A rubber track's upper run and front ramp roll on pairs of small wheels, one each side of a frame of two 6 mm plates whose inner faces stand 40 mm apart. We need 360 axles a year to carry these pairs and to tie the plates together. Each plate has a 16.3 mm hole. Each wheel comes with a bearing of 12 mm bore and 15.9 mm width, whose outer face lies 62 mm from the frame's middle and which must slide off for service. Between the plates, some axles also serve as the pivot of a swing arm, whose bronze bush has a 19.95 mm bore and is 39.6 mm long. The belt presses on a pair with up to 1 kN, in mud and water.

The axle has to be a spacer, a pivot and two bearing seats at once, which suits one turned bar of C45, plated against the wet.

The middle is 19.9 mm in diameter and 40 mm long. Its shoulders set the plates' distance, and the bush runs on it with 0.05 mm of play. Outside the shoulders the shank is 16 mm with an M16 × 1.5 thread, so a thin nut clamps each plate against its shoulder.

At 46.1 mm from the middle the shank steps down to an 11.96 mm seat, on which the bearing slides. An 11.5 mm groove at 62 mm takes a standard circlip. The whole axle is 131 mm long.

Half the load acts 28 mm outside the plate: 500 N × 28 mm on a thread root of about 14.2 mm gives 50 MPa, which C45 carries easily. Both ends are alike, so it can't be fitted the wrong way round.

The model, in build123d:

```python
"""Roller axle. A nut clamps each shoulder to its frame plate."""

from build123d import *

SIDES = (-1, 1)  # the axle's two ends, along z
BEARINGS = {"3201": (12, 32, 15.9, 58), "3203": (17, 40, 17.5, 96), "7001": (12, 28, 8, 22), "7203": (17, 40, 12, 65), "608": (8, 22, 7, 12), "6004": (20, 42, 12, 69),
            "6006": (30, 55, 13, 120), "6208": (40, 80, 18, 370), "61814": (70, 90, 10, 140), "61914": (70, 100, 16, 350)}  # bore, outside, width, grams
CIRCLIPS = {12: (11.5, 1.8, 1), 17: (16.2, 2.3, 1), 20: (19, 2.6, 1.2), 70: (67, 6.6, 2.5)}  # shaft: groove, width, thickness
WHEEL_IN = 33
CAP_Z = 29
WHEEL_KINDS = {"wheel": ("3203", 68, 27, 5), "roller": ("3201", 54, 21, 4)}  # bearing, cap diameter, screw radius, screw
FRAME_GAP = 40
PIN_D = 19.9
AXLE_THREAD = (16, 1.5)


def section(*corners):
    """Half the section of a round piece, to revolve about z: corners (r, z), or (r, z, chamfer)."""
    points = []
    for k, (r, z, *edge) in enumerate(corners):
        here = Vector(r, 0, z)
        beside = [Vector(c[0], 0, c[1]) for c in (corners[k - 1], corners[(k + 1) % len(corners)])]
        points += [here + (b - here).normalized() * edge[0] for b in beside] if edge else [here]
    return Face(Wire.make_polygon(points))


def axle_end(kind, way):
    """The bearing seat and circlip groove at one end of an axle, from its shoulder outward."""
    bore, _, wide, _ = BEARINGS[WHEEL_KINDS[kind][0]]
    face, groove, r = WHEEL_IN + CAP_Z, CIRCLIPS[bore][0] / 2, bore / 2 - 0.02  # the wheel slides off with its bearing
    corners = [(bore / 2 + 2, face - wide), (r, face - wide), (r, face), (groove, face), (groove, face + 1.1), (r, face + 1.1), (r, face + 3.5, 0.5), (0, face + 3.5)]
    return [(c[0], way * c[1], *c[2:]) for c in corners][::way]


half, shank = FRAME_GAP / 2, AXLE_THREAD[0] / 2
ends = [[(shank, c[1], 0.5) if c[0] == shank else c for c in axle_end("roller", s)] for s in SIDES]
with BuildPart() as axle:
    revolve(section(*ends[0], (shank, -half), (PIN_D / 2, -half, 0.3), (PIN_D / 2, half, 0.3), (shank, half), *ends[1]), Axis.Z)

result = axle.part
```
